This is the steel inside the longest leg of a giant spider figure. The leg hangs free from its hip and is covered in foam.

- Datum: the hip's upright axis at mid-height of its boss; x out, z up, in mm.
- The boss is an upright cylinder, 32 mm across. It has a round seat, 20.2 mm across, whose floor lies 12 mm from the axis.
- The leg's centre line leaves level and turns near (57, 0), (303, 131) and (529, -58). It ends at (654, -114). The last turn is a gentle one.
- Near the tip the foam is only 13 mm in radius, and it needs a soft end.
- A domed plug closes the steel's free end.
- A 25 kg child may hang on the tip: 245 N downwards.
- 40 a year.

The load settles this part. A 20 mm tube fills the seat, and 4 mm of wall gives a section modulus of 684 mm³. Where the tube leaves the boss, 616 mm inside the load, 245 x 616 / 684 = 221 MPa. S235 would be almost at yield, so the tube is S355, with a factor of 1.6.

One piece is bent cold, with no joint along the leg. The two sharp turns, 28 and 68 degrees, share a 40 mm radius, and the gentle 16 degree turn has 300 mm.

The tube stops 24 mm short of the leg's tip. That leaves room for the domed plug and soft foam beyond it. The 12 mm bore takes the plug's shank. The root is welded in the seat and then painted.

CAD program (build123d, mm):

```python
"""Front leg core. It is drawn lying in XY from the hip's axis: X points out, and Y is the brief's z, up."""

import math
from build123d import *

BEND_R = 40
TOE_R = 300
LEG_PATHS = {
    "front": [47, (28, BEND_R), 242, (-68, BEND_R), 225, (16, TOE_R), 95],
    "far front": [107, (42, BEND_R), 170, (-79, BEND_R), 382],
    "second": [70, (25, BEND_R), 124, (-91, BEND_R), 248, (26, TOE_R), 48],
    "third": [92, (24, BEND_R), 84, (-95, BEND_R), 246, (32, TOE_R), 40],
    "hind": [70, (41, BEND_R), 176, (-81, BEND_R), 316, (5, TOE_R), 72],
}
CORE_D, CORE_WALL, CORE_SHORT = 20, 4, 24  # a 25 kg child on the longest leg's tip gives 220 MPa at its root, against 355; a core ends this far from the tip
BOSS_SEAT = 12


def polar(r, angle):
    return Vector(r * math.cos(math.radians(angle)), r * math.sin(math.radians(angle)))


def path_of(steps, start=(0, 0), heading=0):
    """A centre line in XY, from straights and bends."""
    edges, at = [], Vector(start)
    for step in steps:
        if isinstance(step, tuple):
            angle, r = step
            side = math.copysign(90, angle)
            centre = at + polar(r, heading + side)
            edges.append(Edge.make_three_point_arc(at, *(centre + polar(r, heading - side + angle * k) for k in (0.5, 1))))
            heading += angle
        else:
            edges.append(Edge.make_line(at, at + polar(step, heading)))
        at = edges[-1] @ 1
    return Wire(edges)


def core_of(steps, root, short):
    """The path of a limb's steel core: it starts some way out from the pivot, and stops short of the tip."""
    return [steps[0] + root, *steps[1:-1], steps[-1] - short], (-root, 0), 0


def across(path, s):
    """The plane square to a path, s along it."""
    t = min(max(s, 0), path.length)
    way = path % (t / path.length)
    return Plane(path @ (t / path.length) + way * (s - t), x_dir=(0, 0, 1), z_dir=way)


def bent_rod(d, steps, start=(0, 0), heading=0, wall=0):
    path = path_of(steps, start, heading)
    with BuildPart() as rod:
        with BuildSketch(across(path, 0)):
            Circle(d / 2)
            if wall:
                Circle(d / 2 - wall, mode=Mode.SUBTRACT)
        sweep(path=path)
    return rod.part


def leg_core(kind):
    return core_of(LEG_PATHS[kind], -BOSS_SEAT, CORE_SHORT)


def make_leg_core(kind):
    return bent_rod(CORE_D, *leg_core(kind), CORE_WALL)


result = [make_leg_core(kind) for kind in LEG_PATHS if kind == 'front'][0]
```
